A reception robot's battery lies on its steel chassis plate and slides in from behind. We need the piece that keeps it down and centred; two are used per robot, 300 a year.

Take the plate's top and the battery's centreline as datum. The battery is 180 mm wide, 120 mm long and 75 mm high, with 4 mm rounded edges, and weighs 3.3 kg. Its underside sits 6.5 mm above the plate on a slide sheet and foam, which presses it upward. The plate has tapped M4 holes 120 mm each side of the centreline, at two stations 60 mm apart, one 36 mm ahead of the battery's middle and one 24 mm behind it. An electronics tray hangs 108 mm above the plate, and the plate is clear to 135 mm each side.

If the robot falls over, the two pieces must hold the battery's 32 N. The inside of the base is dry.

The battery has to slide lengthwise yet stay put in every other direction, so I bridge it with a hat-shaped strap: two feet, two sides and a top.

It is 2 mm mild steel, laser cut, bent and zinc plated. No tool is needed, and thin steel takes little of the room under the tray. The inside is 181 mm wide, which leaves 0.5 mm each side for sliding. It is 81.5 mm high, so the foam holds the battery against the top. The 2 mm inner bends clear the battery's 4 mm edges.

The strap is 24 mm wide. The foam must push with at least 32 N to hold the battery up, so with the robot upside down the two straps bear its weight and that push, 64 N. The rear one is nearer the battery's middle and takes 36/60 of it, 38.4 N. In mid-span, taken as a simple beam, this gives 38.4 × 181 / 4 = 1738 N mm. Divided by 16 mm³ that is 109 MPa, under half the steel's yield of 235 MPa. A stiffer foam adds to this: at a push of 100 N the rear strap takes 132 × 36/60 = 79.2 N, which gives 3584 N mm and 224 MPa, only just under the yield. So the foam, pressed to its fitted 3.5 mm, must push with no less than 32 N and no more than 100 N.

The feet have 5.2 mm holes for M4 screws. The 0.6 mm of play each way takes up the errors of four bends.

CAD program (FreeCAD, mm):

```python
"""Battery strap."""

import FreeCAD as App
import Part
from FreeCAD import Vector


def paired(*points):
    """Each place on the left, and its twin on the right."""
    return [(side * x, y) for x, y in points for side in SIDES]


SIDES = (1, -1)
BATTERY = (180, 120, 75)
BATTERY_PLAY = 0.5
MAT_FITTED = 3.5
GUARD_T = 3
BATTERY_Z = MAT_FITTED + GUARD_T
STRAP_SCREW_X = 120
PANEL_T = 2


def holes(shape, points, diameter):
    """Holes down Z, 30 each way."""
    return shape.cut([Part.makeCylinder(diameter / 2, 60, Vector(x, y, -30)) for x, y in points])


def rounded(corners):
    """Closed wire through (point, radius) corners, all square; radius 0 stays sharp."""
    edges = []
    last = corners[-1][0]
    for k, (point, radius) in enumerate(corners):
        back = (corners[k - 1][0] - point).normalize()
        ahead = (corners[(k + 1) % len(corners)][0] - point).normalize()
        start, finish = point + back * radius, point + ahead * radius
        edges.append(Part.LineSegment(last, start).toShape())
        if radius:
            inward = back + ahead
            centre = point + inward * radius
            middle = centre - inward.normalize() * radius
            edges.append(Part.Arc(start, middle, finish).toShape())
        last = finish
    return Part.Wire(edges)


def folded(line, thickness, length):
    """Sheet bent square at each corner of a line, to an inner radius of its thickness. The metal lies left of the line."""
    normal = Vector(0, -1, 0)
    points = [Vector(x, length / 2, z) for x, z in line]
    lefts = [normal.cross((b - a).normalize()) * thickness for a, b in zip(points, points[1:])]
    far = [point + before + after for point, before, after in zip(points, [Vector(), *lefts], [*lefts, Vector()])]
    near_radii, far_radii = [0], [0]
    for before, after in zip(lefts, lefts[1:]):
        inner_is_far = before.cross(after).dot(normal) > 0
        near_radii.append(2 * thickness if inner_is_far else thickness)
        far_radii.append(thickness if inner_is_far else 2 * thickness)
    near_radii.append(0)
    far_radii.append(0)
    corners = list(zip(points, near_radii)) + list(zip(far, far_radii))[::-1]
    return Part.Face(rounded(corners)).extrude(normal * length)


half, top, end = BATTERY[0] / 2 + BATTERY_PLAY, BATTERY[2] + BATTERY_Z, STRAP_SCREW_X + 8
strap = folded([(-end, 0), (-half, 0), (-half, top), (half, top), (half, 0), (end, 0)], PANEL_T, 24)
strap = holes(strap, paired((STRAP_SCREW_X, 0)), 5.2)

result = strap
Part.show(result)
```
